- Links a drone's body to its skid, leaning 13° from upright.
- Datum: the skid's axis, measured along the leg.
- Lower joint: an 18 mm bore that starts at 10 mm, with an M4 cross bolt at 32 mm.
- Upper joint: an 18 mm clamped bore from 371 mm to a stop at 411.7 mm.
- Two cross bars are bolted on with M4 at 154 and 234 mm, square to the lower bolt and at 73° to the way in which the leg leans.
- Hard landing: 258 N straight up, on a foot that ends 100 mm outward along the skid from the leg.
- Mud, water and chemicals. 4,000 a year.

Both joints are round, 18 mm bores, so a plain tube fits without end fittings. Between the two stops it is 401.7 mm long.

Landing decides the wall. At the upper joint's mouth the lean alone puts the 258 N 83 mm off line. The foot's overhang comes on top, and at worst this leg bears all of it: the offset is then 148 mm, which makes 38.2 N m. An 18 × 1.5 mm tube has a section modulus of 296 mm³, so it sees 129 MPa. In 6061-T6 that is about half of yield.

Three 4.5 mm holes pass right through, at 22, 144 and 224 mm from the lower end. The two for the bars run nearly along the neutral axis of the lean's bending, but they pierce the wall where the foot's overhang strains it most. The upper one is the tube's weakest place: there the load acts 115 mm off along the skid, which makes 29.8 N m, and the hole leaves a section modulus of 195 mm³. That is 153 MPa, and the lean across the skid brings it to about 160 MPa, three fifths of yield, so the wall still holds. The hole at 22 mm, for the lower joint's bolt, runs across the skid, in the neutral plane of the foot's overhang. Sawing and one drill jig make the whole part, and it is anodised against the wet.

The model, in build123d:

```python
"""Rear leg. z runs up the tube from its lower end, which lies 10 mm up the leg from the skid's axis."""

import math
from build123d import *

DRAFT = 0.6
CLEAR_M4 = 4.5
LEVEL, STEP = 450, 25
FLOOR = 3
FRONT_FLOOR = LEVEL - 2 * STEP
REAR_FLOOR = LEVEL - STEP
LEG_D, LEG_WALL, LEG_SPLAY, LEG_TURN = 18, 1.5, 13, 17
LEG_TOP = (104, 89, FRONT_FLOOR - FLOOR)
LEG_RUN = (math.tan(math.radians(LEG_SPLAY)) * math.cos(math.radians(LEG_TURN)), math.tan(math.radians(LEG_SPLAY)) * math.sin(math.radians(LEG_TURN)))
GEAR_LEAN = math.degrees(math.atan(LEG_RUN[1]))
LEG_STOP = 7
TEE_STOP = 10
TEE_BOLT = 32
FOOT_D = 28
SKID_Z = FOOT_D / 2
BAR_BOLT = 12
UPPER_BAR, LOWER_BAR = (230, 304), (176, 350)  # height of the corner, length


def posts(spots, d, z0, z1, draft=DRAFT, mode=Mode.ADD, plane=Plane.XY):
    """Round bosses or cored holes, d across at z0."""
    h = abs(z1 - z0)
    end = d - 2 * h * math.tan(math.radians(draft))
    with Locations(*[Location(plane) * Pos(x, y, (z0 + z1) / 2) * Rot(0 if z1 > z0 else 180, 0, 0) for x, y in spots]):
        return Cone(d / 2, end / 2, h, mode=mode) if draft else Cylinder(d / 2, h, mode=mode)


def holes(spots, d, z0, z1, plane=Plane.XY):
    return posts(spots, d, z0, z1, 0, Mode.SUBTRACT, plane)


def turned(profile, mode=Mode.ADD, plane=Plane.XY):
    """Revolves a profile of (radius, height) about the plane's z axis."""
    face = plane * Face(Wire.make_polygon([(r, 0, z) for r, z in profile]))
    return revolve(face, Axis(plane.origin, plane.z_dir), mode=mode)


ALONG_X = Plane.YZ  # spots are (y, z)
ALONG_Y = Plane.XZ  # spots are (x, z); heights run toward -y


def leg_point(leg, z):
    drop = LEG_TOP[2] - z
    return Vector(leg[0] * (LEG_TOP[0] + LEG_RUN[0] * drop), leg[1] * (LEG_TOP[1] + LEG_RUN[1] * drop), z)


def leg_flange(leg):
    """Under the frame's floor, x the way in which the leg splays."""
    turn = math.degrees(math.atan2(leg[1] * LEG_RUN[1], leg[0] * LEG_RUN[0]))
    return Pos(leg_point(leg, (FRONT_FLOOR if leg[1] > 0 else REAR_FLOOR) - FLOOR)) * Rot(0, 0, turn)


def bar_bolt(z, rise):
    """Where a bar's bolt meets the axis of the front right leg."""
    return leg_point((1, 1), z + rise * math.cos(math.radians(GEAR_LEAN)))


BAR_BOLTS = [(UPPER_BAR[0], BAR_BOLT), (LOWER_BAR[0], -BAR_BOLT)]


def make_ring(outside, bore, h):
    with BuildPart() as ring:
        turned([(bore / 2, 0), (outside / 2, 0), (outside / 2, h), (bore / 2, h)])
    return ring.part


def leg_length(end):
    return (leg_flange((1, end)).position - leg_point((1, end), SKID_Z)).length - TEE_STOP - LEG_STOP


def leg_bar_holes():
    return [(bar_bolt(z, rise) - leg_point((1, 1), SKID_Z)).length - TEE_STOP for z, rise in BAR_BOLTS]


end = -1

with BuildPart() as leg:
    add(make_ring(LEG_D, LEG_D - 2 * LEG_WALL, leg_length(end)))
    holes([(0, TEE_BOLT - TEE_STOP)], CLEAR_M4, -10, 10, ALONG_X)
    holes([(0, z) for z in leg_bar_holes()], CLEAR_M4, -10, 10, ALONG_Y)

result = leg.part
```
